- Closes a small cord spool on a pool float and gives a loose ball a seat.
- Datum: the spool's top face, on its axis.
- Spool: barrel 18 mm outside, bore 12.6 mm with a flared rim. From 8 to 8.6 mm down, the bore widens to 13.8 mm and stays wider below.
- Cord: 2.5 mm, runs up the bore and out through the middle. The winding round the barrel is up to 38 mm across and must not slip off over the top.
- Ball: 41 mm across, threaded on the cord, with a 9.7 mm wide mouth at its bore. It should rest centred.
- The owner takes the cover off by hand to change the cord's length.
- Wet, sunny; 60,000 a year.

It comes off often, so I want a snap with no loose parts. PP bends many times without cracking if it is a UV-stabilised grade (plain PP turns brittle in the sun), and a mould with two slides forms disc and catches together.

The disc is 46 mm across and 2 mm thick, 4 mm wider than the winding on each side. A tab stands 5 mm out from the rim for a fingernail.

Two crossed slots divide the stem into four fingers, 11.5 mm long and 1.4 mm thick at the root. Their catches reach 13.5 mm across in a 12.6 mm bore, so each finger bends in by 0.45 mm. The catches slope on both sides: they snap in, and let go when the tab is pried.

The cord passes a 4 mm hole. Round it stands a ring of 20 mm, its top sloped to the ball, which centres the ball and keeps its mouth just off the disc.

The part in build123d (millimetres):

```python
"""Float cover. Four fingers snap into the spool, and their sloping catches let go when the tab is pried; the ball lies in its dish."""

import math
from build123d import *

DRAFT = 1
SPOOL_Z = (20, 40)
SPOOL_D = 18
COVER_D = 46
SNAP_R = 6.3
SNAP_DEPTH = 8
BALL_R, BALL_Z = 20.5, 62


def slope(degrees):
    return math.tan(math.radians(degrees))


def outline(corners, inset=0, z=0, plane=Plane.XY):
    """A face with these corners (x, y, radius), counted anticlockwise, moved in by inset."""
    points, arcs = [Vector(x, y) for x, y, *_ in corners], []
    for k, (here, (_, _, radius)) in enumerate(zip(points, corners)):
        come, go = (here - points[k - 1]).normalized(), (points[(k + 1) % len(points)] - here).normalized()
        turn = math.atan2(come.cross(go).Z, come.dot(go))
        inward = Vector(-come.Y - go.Y, come.X + go.X).normalized()
        here += inward * (inset / math.cos(turn / 2)) + Vector(0, 0, z)
        radius = max(radius - math.copysign(1, turn) * inset, 0.5) if radius else 0
        reach, bulge = radius * abs(math.tan(turn / 2)), math.copysign(radius / math.cos(turn / 2) - radius, turn)
        arcs.append((here - come * reach, here + inward * bulge, here + go * reach))
    edges = []
    for arc, following in zip(arcs, arcs[1:] + arcs[:1]):
        if (arc[0] - arc[2]).length > 1e-6:
            edges.append(Edge.make_three_point_arc(*arc))
        edges.append(Edge.make_line(arc[2], following[0]))
    return plane.from_local_coords(Face(Wire(edges)))


def oblong(width, length, radius=0, x=0, y=0):
    return [(x + i * width / 2, y + j * length / 2, radius) for i, j in ((1, -1), (1, 1), (-1, 1), (-1, -1))]


class Pad(BasePartObject):
    """An outline at z0, drawn to z1 with draft: it narrows on the way."""

    def __init__(self, corners, z0, z1, draft=DRAFT, inset=0, plane=Plane.XY, mode=Mode.ADD):
        ends = [outline(corners, inset, z0, plane), outline(corners, inset + abs(z1 - z0) * slope(draft), z1, plane)]
        solid = Solid.make_loft([f.outer_wire() for f in ends], True) if draft else Solid.extrude(ends[0], plane.z_dir * (z1 - z0))
        super().__init__(solid, mode=mode)


class Turned(BasePartObject):
    """A profile of corners (r, z) or (r, z, radius), revolved about the plane's z."""

    def __init__(self, profile, plane=Plane.XY, mode=Mode.ADD):
        face = outline([(*p, 0)[:3] for p in profile], plane=Plane.XZ)
        super().__init__(plane.from_local_coords(Solid.revolve(face, 360, Axis.Z)), mode=mode)


stem, end = SNAP_R - 0.1, -SNAP_DEPTH - 3.5
with BuildPart() as cover:
    Turned([(2, 0), (stem - 1.4, 0), (stem - 1.2, end), (stem - 0.4, end), (stem + 0.55, -SNAP_DEPTH - 1), (stem + 0.55, -SNAP_DEPTH - 0.6), (stem, -SNAP_DEPTH - 0.05),
            (stem, 0), (COVER_D / 2, 0), (COVER_D / 2, 2, 0.8), (2, 2)])
    for turn in (45, -45):
        with Locations(Rot(0, 0, turn)):
            Pad(oblong(SPOOL_D, 3), 0, end, -DRAFT, mode=Mode.SUBTRACT)
    Pad(oblong(14, 14, 5, x=COVER_D / 2 - 2), 0, 2, 0)
    Turned([(8, 2), (10, 2), (9.8, BALL_Z - SPOOL_Z[1] - math.sqrt(BALL_R ** 2 - 9.8 ** 2)), (8.2, BALL_Z - SPOOL_Z[1] - math.sqrt(BALL_R ** 2 - 8.2 ** 2) - 0.1)])

result = cover.part
```
